A small steel wheel rolls on the floor to measure travel, and its axle must turn an encoder with no slip or wobble. Counting from the wheel-side face of the outer bearing, two bearings of 6 × 15 × 5 mm fill the first 10 mm behind it, an encoder hub with a 6 mm bore and a set screw follows from 10 to 21 mm, and the encoder's cavity ends at 25 mm; in front, the wheel's hub, 8 mm wide with a 6 mm bore, begins at 3 mm, and the bearing's inner ring is 8.9 mm across. The floor presses with about 4 N and drags sideways with up to 3 N at 25 mm radius, at 570 rpm; three are needed a year.

The loads are slight, so true running decides the part. I turn it from 42CrMo4 with stock on both seats, then grind them.

The wheel's seat is 6.02 mm, a press fit that needs no key or screw. The long seat for bearings and encoder hub is 5.99 mm, so both slide on by hand and the bearings are not forced.

Between them stands a collar, 8 mm across and 3 mm long. It sets the wheel's distance and rests on the bearing's inner ring only. With the encoder hub locked on the far side of the bearings, it also keeps the axle from moving endways in them.

The tail reaches 24 mm behind the datum, right through the hub and 1 mm short of the cavity's end. Both ends have a 0.5 mm chamfer to start the wheel and the bearings straight.

The part in CadQuery (millimetres):

```python
"""Measuring axle.

z = 0 is the inner face of the rocker, the arm that holds the bearings. It lies 12 mm behind the wheel-side face of the outer bearing; +z points to the wheel.
"""

import cadquery as cq

LEAD_IN = 0.5
ROCKER_T = 13
MEASURE_W = 8
MEASURE_GAP = 2
MEASURE_BEARING = (6, 15, 5)  # 696
MEASURE_COLLAR_D = 8
MEASURE_TAIL = 12
PRESS = 0.02
SLIDE = 0.01
MEASURE_BEARING_AT = 2

ROCKER_SEAT = MEASURE_BEARING_AT + 2 * MEASURE_BEARING[2]
MEASURE_WHEEL_AT = ROCKER_T + MEASURE_GAP  # from the rocker's inner face

result = (
    cq.Workplane("XY", origin=(0, 0, -MEASURE_TAIL))
    .circle((MEASURE_BEARING[0] - SLIDE) / 2)
    .extrude(MEASURE_TAIL + ROCKER_SEAT)
    .faces(">Z")
    .workplane()
    .circle(MEASURE_COLLAR_D / 2)
    .extrude(MEASURE_WHEEL_AT - ROCKER_SEAT)
    .faces(">Z")
    .workplane()
    .circle((MEASURE_BEARING[0] + PRESS) / 2)
    .extrude(MEASURE_W)
    .faces("<Z or >Z")
    .edges()
    .chamfer(LEAD_IN)
)
```
